- Left wall of a hand-carried rack for 13 wafer film frames; 600 a year. Distances run from the front edge and the foot.
- Frames: 276 mm over flats, 1.2 mm thick. The opposite inner face is 265 mm away. Seats start at 32 mm, pitch 10 mm within 0.05; total side play 2 mm.
- Rack: 278 mm deep, 182 mm high.
- Cross members: M4 screws at 110 and 168 mm, height 176; M3 at 122 and 252 mm, height 6.
- Rear stop: M2.5 screws at 220 mm, heights 34.25 and 154.25.
- Cover sheets 2 mm thick, undersides at 11 and 166.5 mm; the upper must release from above.
- A locking slide 8.4 mm thick starts 43.1 mm back and drops 6 mm. Widths: foot 43.8 mm to height 10, body 31.8 to 161.5, then neck 19.8. Its 5 × 18 mm spring stands on the foot, 81.5 mm back.
- Stacks on identical racks by a 4 mm pin at mid-depth.
- Washed, dried at 80 °C.

The seats must agree within 0.05 mm, so I mill them all into one 6061-T6 plate from one zero, then tumble and anodise it.

Side play of 2 mm puts the groove floors 6.5 mm deep. An 11 mm plate leaves 4.5 mm behind them. Grooves are 4.5 mm high, flare to 9.4 mm at the front and run out at both ends, so they drain.

The slide needs a channel 8.5 mm deep, which leaves a 2.5 mm web. That is the plate's weak place, but a thicker plate would add mass everywhere. Behind the channel each groove opens into a 12 mm funnel, because a frame crossing the gap must find its groove again.

The spring sits in a 5.5 mm blind bore that ends at 28 mm, below the first seat. Two M4 threads in the top edge take set screws that pinch the upper cover. Screw heads sink into the outer face. The stacking pin is pressed 8 mm deep, above a 4.5 mm socket in the foot.

The part in CadQuery (millimetres):

```python
"""Left plate. The origin is on the inner face, at mid-depth and at the foot: the front edge is y = -139, and the finished plate lies toward -x."""

from math import radians, tan
import cadquery as cq

WIDTH, DEPTH, HEIGHT = 287, 278, 182
PLATE_T = 11
SPAN = WIDTH - 2 * PLATE_T
FRONT = -DEPTH / 2
EDGE = 0.5  # chamfer on handled edges
BEVEL = 4  # lead-in on the inner front edge
CLEARANCE = {2.5: 2.9, 3: 3.4, 4: 4.5}
COUNTERBORE = {3: (6.5, 3.5), 4: (8, 4.5)}  # diameter and depth
FRAME_FLATS, FRAME_PLAY = 276, 2
SLOTS, PITCH, FIRST_SEAT, SLOT_W = 13, 10, 32, 4.5
SLOT_DEPTH = (FRAME_FLATS + FRAME_PLAY - SPAN) / 2
SLOT_Z = [FIRST_SEAT + SLOT_W / 2 + i * PITCH for i in range(SLOTS)]
MOUTH_W, MOUTH_L, MOUTH_TAPER = 9.4, 10, 15
MOUTH_AXIS = SLOT_DEPTH - SLOT_W / 2
SLIT_W = 2.3
BOTTOM_Z, SPARE_Z, TOP_Z = 11, 19, 166.5  # lower face of each slit; the spare one stays empty
SET_SCREW = 4
SET_SCREW_X, SET_SCREW_Y = 4.5, (-43, 103)
BRIDGE_H = 12
BRIDGE_Z = HEIGHT - BRIDGE_H
BLOCK_Y = (-29, 29)
BRIDGE_SCREW = 4
BRIDGE_HOLES = [(y, BRIDGE_Z + BRIDGE_H / 2) for y in BLOCK_Y]
BAR_H = 10
BAR_Y, BAR_SCREW = (-17, 113), 3
BAR_HOLES = [(y, BOTTOM_Z - BAR_H / 2) for y in BAR_Y]
STOP_Y = 81
STOP_SCREW = 2.5
STOP_HOLES = [(STOP_Y, SLOT_Z[0]), (STOP_Y, SLOT_Z[-1])]
RECESS_L, RECESS_W, RECESS_DEPTH = 7.5, 5.5, 2.6
PIN_D, PIN_L, PIN_PROUD = 4, 12, 4
SOCKET_D, SOCKET_DEPTH = 4.5, 5  # takes the pin of the cassette below
LOCK_Y, LOCK_DEPTH, NECK_W = -96, 8.5, 20  # front wall of the channel, from which all widths run; the neck shows in the top edge
LOCK_W, LOCK_R = 32, 3.5  # between the covers the comb reaches to 0.5 before the seated frames
LOCK_PLAY, STROKE, OVERTRAVEL = 0.1, 6, 0.5
COMB_T = LOCK_DEPTH - LOCK_PLAY
GAP_Z = [FIRST_SEAT - OVERTRAVEL + i * PITCH for i in range(SLOTS)]  # the teeth stay just below the seats
SHOULDER_Z = GAP_Z[-1] + PITCH
FUNNELS = [(LOCK_Y, -6, 0, 0.3), (LOCK_Y + LOCK_W, 12, 1.5, 0.7)]  # in each slot at the channel: wall, length, flare, dip
FOOT_W, FOOT_H, RAMP_ANGLE = 44, 10, 30
RAMP_H = STROKE + OVERTRAVEL
RAMP_L = RAMP_H / tan(radians(RAMP_ANGLE))
SPRING_L = 18
SPRING_BORE, SPRING_X, SPRING_Y = 5.5, COMB_T / 2, -57.5  # guides and seats it in the plate


def side_plate():
    """What both side plates share; the inner face is x = 0 and the metal lies toward +x."""
    inside = cq.Workplane("YZ")
    outside = cq.Workplane("YZ", origin=(PLATE_T, 0, 0))
    plate = (
        cq.Workplane()
        .box(PLATE_T, DEPTH, HEIGHT, centered=(False, True, False))
        .edges("|X")
        .chamfer(EDGE)
        .faces("<X or >X")
        .edges()
        .chamfer(EDGE)
    )
    bevel = (
        cq.Workplane()
        .polyline([(0, FRONT), (BEVEL, FRONT), (0, FRONT + BEVEL)])
        .close()
        .extrude(HEIGHT)
    )
    plate = plate.cut(bevel)
    # Frame slots and cover slits, open at both ends
    plate = (
        plate.copyWorkplane(inside)
        .pushPoints([(0, z) for z in SLOT_Z])
        .rect(DEPTH, SLOT_W)
        .cutBlind(SLOT_DEPTH)
        .copyWorkplane(inside)
        .pushPoints([(0, z + SLIT_W / 2) for z in (BOTTOM_Z, SPARE_Z, TOP_Z)])
        .rect(DEPTH, SLIT_W)
        .cutBlind(SLOT_DEPTH)
    )
    # Flared mouths
    mouths = (
        cq.Workplane("ZX", origin=(0, FRONT, 0))
        .pushPoints([(z, 0) for z in SLOT_Z])
        .slot2D(2 * MOUTH_AXIS + MOUTH_W, MOUTH_W, 90)
        .extrude(MOUTH_L, taper=MOUTH_TAPER)
    )
    plate = plate.cut(mouths)
    for size, holes in (BRIDGE_SCREW, BRIDGE_HOLES), (BAR_SCREW, BAR_HOLES):
        bore, depth = COUNTERBORE[size]
        plate = plate.copyWorkplane(outside).pushPoints(holes).cboreHole(CLEARANCE[size], bore, depth)
    # Oblong seats for the screws of the rear stop
    plate = (
        plate.copyWorkplane(outside)
        .pushPoints(STOP_HOLES)
        .slot2D(RECESS_L, RECESS_W, 90)
        .cutBlind(-RECESS_DEPTH)
        .copyWorkplane(outside)
        .pushPoints(STOP_HOLES)
        .hole(CLEARANCE[STOP_SCREW])
    )
    return (
        plate.copyWorkplane(cq.Workplane(origin=(PLATE_T / 2, 0, HEIGHT)))
        .hole(PIN_D, PIN_L - PIN_PROUD)
        .copyWorkplane(cq.Workplane(origin=(PLATE_T / 2, 0, 0)))
        .circle(SOCKET_D / 2)
        .cutBlind(SOCKET_DEPTH)
    )


def lock_channel():
    """Foot, body and neck of the channel that the comb slides in."""
    bottom, top = -FOOT_H, HEIGHT + FOOT_H
    return (
        cq.Workplane("YZ", origin=(0, LOCK_Y, 0))
        .moveTo(0, top)
        .lineTo(0, bottom + RAMP_H)
        .lineTo(RAMP_L, bottom)
        .lineTo(FOOT_W - RAMP_L, bottom)
        .lineTo(FOOT_W, bottom + RAMP_H)
        .lineTo(FOOT_W, FOOT_H)
        .tangentArcPoint((-LOCK_R, LOCK_R))
        .lineTo(LOCK_W, FOOT_H + LOCK_R)
        .lineTo(LOCK_W, SHOULDER_Z)
        .tangentArcPoint((-LOCK_R, LOCK_R))
        .lineTo(NECK_W, SHOULDER_Z + LOCK_R)
        .lineTo(NECK_W, top)
        .close()
        .extrude(-LOCK_DEPTH)
    )


plate = side_plate().mirror("YZ").cut(lock_channel())
neck_rim = cq.selectors.BoxSelector(
    (-LOCK_DEPTH - 0.1, LOCK_Y - 0.1, HEIGHT - 0.1),
    (0.1, LOCK_Y + NECK_W + 0.1, HEIGHT + 0.1),
    boundingbox=True,
)
plate = plate.edges(neck_rim).chamfer(EDGE)

# Funnels lead a frame from the channel back into its slot
for wall, length, flare, dip in FUNNELS:
    funnel = cq.Workplane().wedge(
        2 * (SLOT_DEPTH + dip), abs(length), SLOT_W + 2 * flare,
        dip, flare, dip + 2 * SLOT_DEPTH, flare + SLOT_W,
    )
    if length < 0:
        funnel = funnel.rotate((0, 0, 0), (0, 0, 1), 180)
    for z in SLOT_Z:
        plate = plate.cut(funnel.translate((0, wall + length / 2, z)))

plate = (
    plate.copyWorkplane(cq.Workplane(origin=(-SPRING_X, SPRING_Y, FOOT_H)))
    .circle(SPRING_BORE / 2)
    .cutBlind(SPRING_L)
    .copyWorkplane(cq.Workplane(origin=(0, 0, HEIGHT)))
    .pushPoints([(-SET_SCREW_X, y) for y in SET_SCREW_Y])
    .hole(SET_SCREW, HEIGHT - TOP_Z - SLIT_W / 2)
)

result = plate
```
